Frame of an enclosed linear axis, 672 mm long; a carriage runs inside. y counts from the middle, z from the base.

- Base 120 wide. Foot clamps grip both sides from z 5 to 12.5, 4 deep.
- Two loose steel rails, 15 wide, undersides at y ±30, z 30. Eleven M4 screws each, 60 apart, reach 9.7 into the frame. Four blocks load them with up to 3135 N each, up or down.
- Carriage and blocks sweep y ±48.5 above z 34. A neck 69 wide leaves through the top and spreads at z 107.3, with radius 4.
- A steel band lies at z 106.5 on magnetic tapes, 6 × 2, at y ±42.3.
- End covers carry the drive screw's bearings, square and within 0.05: M6 at (±50.5, 99) and (±40, 10), 5 mm dowels at (±53, 29).
- Type 8 switches in both sides, z 81.5 and 92.
- 1500 a year, in several lengths.

Several lengths of one section call for an extrusion, and 6063-T6 fills these thin walls well. Below the rails I close the section into a box 29 high, so that it resists twist. A 9 mm rib under each rail takes the M4 threads.

The top opening is 75 wide, 3 clear of the neck's straight flanks on each side. Where the neck spreads, its radius passes only 0.75 from the opening's rounded edge. The cavity is 100 wide. That leaves 3.5 of wall behind the switch slots. The tapes lie flush in grooves 6.4 wide. The cover screws go into 5 mm ports, slit open so that the die needs no separate core for them, and tapped M6 for 22 mm.

An extruded face is not true enough for the rails. Their seats are milled, with a shoulder 2.5 high against one rail and another 0.5 clear of the second, which can then follow the carriage. Both ends are milled in the same holding, and the dowel holes are reamed from the rail seats. That keeps the bearings square and in line.

The part in CadQuery (millimetres):

```python
"""Profile."""

import math
import cadquery as cq

STROKE = 500
SLIDE_L = 162
LEDGE_L, END_GAP = 9, 0.5
PROFILE_L = STROKE + SLIDE_L + LEDGE_L + 2 * END_GAP
HALF_W, PROFILE_H, TOP_HALF_W, SHOULDER_Z = 60, 106.5, 56.5, 97
SLOT_ZS, SLOT_MOUTH, SLOT_W, SLOT_DEPTH, SLOT_LIP = (81.5, 92), 5.3, 6.5, 6.5, 1.5  # slots for type 8 proximity switches
GROOVE_Z, GROOVE_TOP, GROOVE_DEPTH = 5, 12.5, 4  # groove for the foot clamps
OPENING_Y, CAVITY_Y, DECK_Z = 37.5, 50, 29  # inside of the profile
WALL, FLOOR, RIB_W, RIB_Z = 3, 5.5, 9, 13.5  # a rib under each rail takes its screws
COVER_SCREWS = [(s * y, z) for y, z in ((50.5, 99), (40, 10)) for s in (1, -1)]
PORT_D, PORT_SLIT, PORT_THREAD = 5, 2.4, 22  # screw ports, tapped M6
DOWELS = [(53, 29), (-53, 29)]
DOWEL_D = 5
DOWEL_HOLE = 10
DOWEL_TIGHT = 0.02
MAGNET_H = 2
MAGNET_Y = 42.3
MAGNET_GROOVE = 6.4
TRACK_Y, RAIL_Z = 30, 30
RAIL_END_GAP = 2  # the rails end short of the covers, at any length that they are cut to
RAIL_L = PROFILE_L - 2 * RAIL_END_GAP
RAIL_W = 15
RAIL_PITCH = 60
RAIL_HOLES = int(RAIL_L // RAIL_PITCH)
RAIL_XS = [(k - (RAIL_HOLES - 1) / 2) * RAIL_PITCH for k in range(RAIL_HOLES)]
SHOULDER_H, RAIL_FLOAT = 2.5, 0.5
TAP_DRILL = {3: 2.5, 4: 3.3, 5: 4.2, 6: 5, 8: 6.8}
POINT = 140  # drill point, degrees
SIDES = (1, -1)
RAIL_TAP = (4, 11.5, 13.5)


def both_sides(half):
    """A closed outline from its right half."""
    return half + [(-p[0], *p[1:]) for p in reversed(half)]


def outline(corners, radius=0):
    """A sketch through corners (u, v) or (u, v, radius)."""
    if sum(a[0] * b[1] - b[0] * a[1] for a, b in zip(corners, corners[1:] + corners[:1])) < 0:
        corners = corners[::-1]
    sketch = cq.Sketch().polygon([c[:2] for c in corners + corners[:1]])
    for c in corners:
        if r := c[2] if len(c) > 2 else radius:
            sketch = sketch.vertices(cq.NearestToPointSelector((c[0], c[1], 0))).fillet(r).reset()
    return sketch


def drilled(d, depth, thread=0, length=0, sink=0):
    """A hole along +z with the drill's point, its thread at the major diameter and a countersink."""
    top = (thread or d) / 2
    mouth = [(sink / 2, 0), (top, sink / 2 - top)] if sink else [(top, 0)]
    step = [(top, length), (d / 2, length)] if thread else []
    tip = depth + d / 2 / math.tan(math.radians(POINT / 2))
    return (
        cq.Workplane("XZ")
        .polyline([(0, 0), *mouth, *step, (d / 2, depth), (0, tip)])
        .close()
        .revolve(360, (0, 0, 0), (0, 1, 0))
    )


def tapped(thread, length, depth):
    return drilled(TAP_DRILL[thread], depth, thread, length, thread + 0.4)


def toward(tool, points, way):
    """Copies of a tool at points, with its z along way."""
    return cq.Compound.makeCompound(
        [tool.val().moved(cq.Plane(origin=p, normal=way).location) for p in points]
    )


def extrusion(sketch):
    """A sketch in y and z, along the whole profile."""
    return cq.Workplane("YZ").placeSketch(sketch).extrude(PROFILE_L)


def profile_extrusion():
    """The extrusion, with its rooms and screw ports."""
    shoulder, ridge = TRACK_Y + RAIL_W / 2, RAIL_Z + SHOULDER_H
    root, neck, bed = HALF_W - SLOT_DEPTH, HALF_W - SLOT_LIP, PROFILE_H - MAGNET_H
    half = [(HALF_W, 0, 0.5), (HALF_W, GROOVE_Z, 0.4), (neck, GROOVE_Z, 0.4), (neck - 0.8, GROOVE_Z - 0.8, 0.4), (HALF_W - GROOVE_DEPTH, GROOVE_Z - 0.8, 0.8),
            (HALF_W - GROOVE_DEPTH, GROOVE_TOP - 1, 1), (HALF_W, GROOVE_TOP, 0.4)]
    for z in SLOT_ZS:
        lower = [(HALF_W, -SLOT_MOUTH / 2, 0.4), (neck, -SLOT_MOUTH / 2, 0.4), (neck - 0.6, -SLOT_W / 2, 0.4), (root, -SLOT_W / 2, 1.5)]
        half += [(y, z + v, r) for y, v, r in lower] + [(y, z - v, r) for y, v, r in reversed(lower)]
    half += [(HALF_W, SHOULDER_Z, 10), (TOP_HALF_W, PROFILE_H, 0.6), (MAGNET_Y + MAGNET_GROOVE / 2, PROFILE_H, 0), (MAGNET_Y + MAGNET_GROOVE / 2, bed, 0),
             (MAGNET_Y - MAGNET_GROOVE / 2, bed, 0), (MAGNET_Y - MAGNET_GROOVE / 2, PROFILE_H, 0), (OPENING_Y, PROFILE_H, 0.5), (OPENING_Y, bed - WALL, 1),
             (CAVITY_Y, SLOT_ZS[1] - 1, 2), (CAVITY_Y, ridge, 1), (shoulder, ridge, 0), (shoulder, RAIL_Z, 0), (TRACK_Y - RAIL_W / 2, RAIL_Z, 0), (TRACK_Y - RAIL_W / 2, DECK_Z, 0.4)]
    (top_y, top_z), _, (low_y, low_z), _ = COVER_SCREWS
    roof, boss, rib = DECK_Z - WALL, PORT_D + 0.5, TRACK_Y - RIB_W / 2
    middle_room = [(low_y - boss, FLOOR), (low_y - boss, low_z - 1), (rib, RIB_Z), (rib, roof)]
    side_room = [(rib + RIB_W, low_z + boss), (low_y + boss, low_z + boss, 4), (low_y + boss, FLOOR), (CAVITY_Y + 1, FLOOR), (CAVITY_Y + 1, roof - WALL), (CAVITY_Y - WALL, roof), (rib + RIB_W, roof)]

    body = extrusion(outline(both_sides(half)))
    body = body.cut(extrusion(outline(both_sides(middle_room), 2)))
    body = body.cut(cq.Workplane("YZ").pushPoints(COVER_SCREWS).circle(PORT_D / 2).extrude(PROFILE_L))
    slit_h = boss + 1.5
    slit = cq.Workplane("YZ").center(0, slit_h / 2).rect(PORT_SLIT, slit_h).extrude(PROFILE_L)
    for s in SIDES:
        body = body.cut(extrusion(outline([(s * p[0], *p[1:]) for p in side_room], 1.5)))
        body = body.cut(slit.rotate((0, 0, 0), (1, 0, 0), -s * 40 + 180).translate((0, s * top_y, top_z)))
        body = body.cut(slit.translate((0, s * low_y, low_z)))
    return body


profile = profile_extrusion()
profile = profile.cut(
    cq.Workplane("XY", origin=(PROFILE_L / 2, -TRACK_Y, RAIL_Z))
    .box(PROFILE_L, RAIL_W + 2 * RAIL_FLOAT, SHOULDER_H, centered=(True, True, False))
)
rail_screws = [(PROFILE_L / 2 + x, s * TRACK_Y, RAIL_Z) for s in SIDES for x in RAIL_XS]
profile = profile.cut(toward(tapped(*RAIL_TAP), rail_screws, (0, 0, -1)))

port_thread = cq.Workplane("XY").circle(3).extrude(PORT_THREAD)
dowel_hole = drilled(DOWEL_D - DOWEL_TIGHT, DOWEL_HOLE, sink=DOWEL_D + 0.6)
for x, way in ((0, 1), (PROFILE_L, -1)):
    profile = profile.cut(toward(port_thread, [(x, y, z) for y, z in COVER_SCREWS], (way, 0, 0)))
    profile = profile.cut(toward(dowel_hole, [(x, y, z) for y, z in DOWELS], (way, 0, 0)))

result = profile
```
